Design the sheet that closes the top of the oven's cabinet. Take x from the cabinet's middle and y back from the face of the closed door.

It lies level with the lips of the side skins, which are 1.52 mm thick and 832 mm apart, and reaches from y 98 to y 1,270. Flat supports run under all four edges. They have M5 threads at x −260, 0 and 260 on y 114 and y 1,256, and at x ±401 on y 250, 570, 890 and 1,210.

A 0.5 kg light tower stands at x 401, y 148. Its M5 screws pass through at y 127 and 169, and its 5.2 mm cable goes down between them. A 25.4 mm exhaust pipe rises at x 0, y 490, in a grommet for a 36 mm hole; its gas may reach 65 °C.

The roof must be earthed through its supports. Sixty a year.

Every edge rests on a flat support, so the roof needs no folds: it is a plain sheet of DC01 steel, laser cut and powder coated. Its 1.52 mm thickness brings it level with the skins' lips. At 831 × 1,172 mm it leaves 0.5 mm beside each lip, enough to drop it in.

Fourteen 5.5 mm holes take the roof's own screws. Two more let the tower's screws through to the support beneath, so the thin sheet doesn't have to hold the tower upright. The 12 mm hole between them passes its cable.

The exhaust pipe gets a 36 mm hole. That leaves 5.3 mm all round for the grommet, which keeps the warm pipe off the painted steel.

Paint would insulate the roof from the frame, so the seats of its screws are masked before coating, and the screws earth it. With only flat cutting, 60 a year need no press tool.

The part in build123d (millimetres):

```python
"""Roof."""

import math
from build123d import *

BOTH = (-1, 1)
CUT = Mode.SUBTRACT
T = 1.52
TUBE = 50.8
TUBE_FLAT = 25.4
M5_CLEAR = 5.5
PIPE_GROMMET_HOLE = 36
WIDTH, DEPTH, HEIGHT = 880, 1270, 1560
SIDE_X = WIDTH / 2
FACE_Y = 98
POST_X = SIDE_X - T - TUBE / 2
REAR_POST_Y = DEPTH - T - TUBE_FLAT / 2
SKIN_LIP, SCREW_ROW = 24, 12
INFILL_X = SIDE_X - SKIN_LIP - 0.5  # roof, fascia and rear panels lie between the lips of the side skins
TOWER_Y = 148
RISER_Y = 490
TOWER = Pos(POST_X - SCREW_ROW, TOWER_Y, HEIGHT)
CHECK = Pos(0, RISER_Y, HEIGHT + 2)
ROOF_YS = (250, 570, 890, 1210)
ACROSS = (-260, 0, 260)
ROOF_FRONT_SCREWS = [Pos(x, FACE_Y + 16, HEIGHT) for x in ACROSS]
ROOF_SCREWS = ROOF_FRONT_SCREWS + [Pos(x, REAR_POST_Y, HEIGHT) for x in ACROSS] + [Pos(s * (POST_X - SCREW_ROW), y, HEIGHT) for s in BOTH for y in ROOF_YS]
TOWER_SCREWS = [TOWER * Pos(0, s * 21, 4) for s in BOTH]


def filleted(points, closed):
    """Lines and arcs through (point, radius) pairs."""
    ends, count = [], len(points)
    for k, (point, radius) in enumerate(points):
        if not radius or not closed and k in (0, count - 1):
            ends.append((point, None, point))
            continue
        back, ahead = (points[k - 1][0] - point).normalized(), (points[(k + 1) % count][0] - point).normalized()
        half = math.acos(back.dot(ahead)) / 2
        leg = radius / math.tan(half)
        ends.append((point + back * leg, point + (back + ahead).normalized() * (radius / math.sin(half) - radius), point + ahead * leg))
    edges = []
    for k, (start, middle, end) in enumerate(ends):
        if middle is not None:
            edges.append(Edge.make_three_point_arc(start, middle, end))
        following = ends[(k + 1) % count][0]
        if (closed or k < count - 1) and (following - end).length > 1e-6:
            edges.append(Edge.make_line(end, following))
    return Wire(edges)


def outline(points):
    """A face through corners (u, v) or (u, v, radius)."""
    return Face(filleted([(Vector(p[0], p[1]), p[2] if len(p) > 2 else 0) for p in points], True))


def oblong(width, height, radius=0, u=0, v=0):
    return outline([(u + a * width / 2, v + b * height / 2, radius) for a, b in ((-1, -1), (1, -1), (1, 1), (-1, 1))])


def extruded(plane, way, sketch, start, end, mode):
    faces = sketch if isinstance(sketch, list) else [sketch]
    extrude([Pos(Vector(way) * start) * plane.location * face for face in faces], amount=end - start, dir=way, mode=mode)


def along_z(sketch, start, end, mode=Mode.ADD):
    """Extrudes a sketch in x and y."""
    extruded(Plane.XY, (0, 0, 1), sketch, start, end, mode)


def drilled(places, diameter, depth):
    """Holes that go into each place along its -z."""
    with Locations(*places):
        Cylinder(diameter / 2, depth, align=(Align.CENTER, Align.CENTER, Align.MAX), mode=CUT)


with BuildPart() as roof:
    along_z(oblong(2 * INFILL_X, DEPTH - FACE_Y, 1, 0, (DEPTH + FACE_Y) / 2), HEIGHT - T, HEIGHT)
    drilled(ROOF_SCREWS + TOWER_SCREWS, M5_CLEAR, 6)
    drilled([TOWER], 12, T)
    drilled([CHECK], PIPE_GROMMET_HOLE, 6)

result = roof.part
```
